At the elbow of a packing robot, a swinging link has a hub with an open 62 mm bore. Inside are a sealed bearing and the nut of a tie rod, which must be kept from the water jets when the robot is hosed down. Taking the hub's outer face as datum, the face is 76 across, the rod's end lies 8 below it, and the circlip that holds the bearing lies about 28 below. The nut is 18 across its flats and doesn't turn with the link. The cover carries no load beyond knocks, and should come off when the bearing is changed. One per robot makes 300 a year.

Only water and knocks matter here, so this is a plain plug, turned from 6061 aluminium and painted.

A spigot 9 long is turned to 62.08, which gives 0.08 of press in the bore. It holds without screws or a groove, and ends well short of the circlip. A flange of 74 by 4 stops on the hub's face and covers the joint. It stays inside the hub's 76 edge, so there is nothing to catch on.

The rod's end stands still while the cap swings with the link, so the two must not touch. A 54 recess, 8 deep, hollows the spigot and leaves 7 mm over the rod. The spigot's wall is then 4 mm and the top 5 mm, stiff enough to be driven in with a mallet. Corners are broken by 1.2, which also leads the spigot into the bore.

The model, in CadQuery:

```python
"""Link cap. z points out of the bore and starts at the robot's middle; the hub's outer face is at z = 158."""

import cadquery as cq

B3206 = (30, 62, 23.8)
LINK_OUTER = 157
CHAMFER = 1.2

spigot = (
    cq.Workplane("XY", origin=(0, 0, LINK_OUTER - 8))
    .circle((B3206[1] + 0.08) / 2)
    .extrude(9)
    .cut(cq.Workplane("XY", origin=(0, 0, LINK_OUTER - 8)).circle(54 / 2).extrude(8))
    .faces("<Z")
    .edges()
    .chamfer(CHAMFER)
)

flange = (
    cq.Workplane("XY", origin=(0, 0, LINK_OUTER + 1))
    .circle(74 / 2)
    .extrude(4)
    .edges("%CIRCLE")
    .chamfer(CHAMFER)
)

result = flange.union(spigot)
```
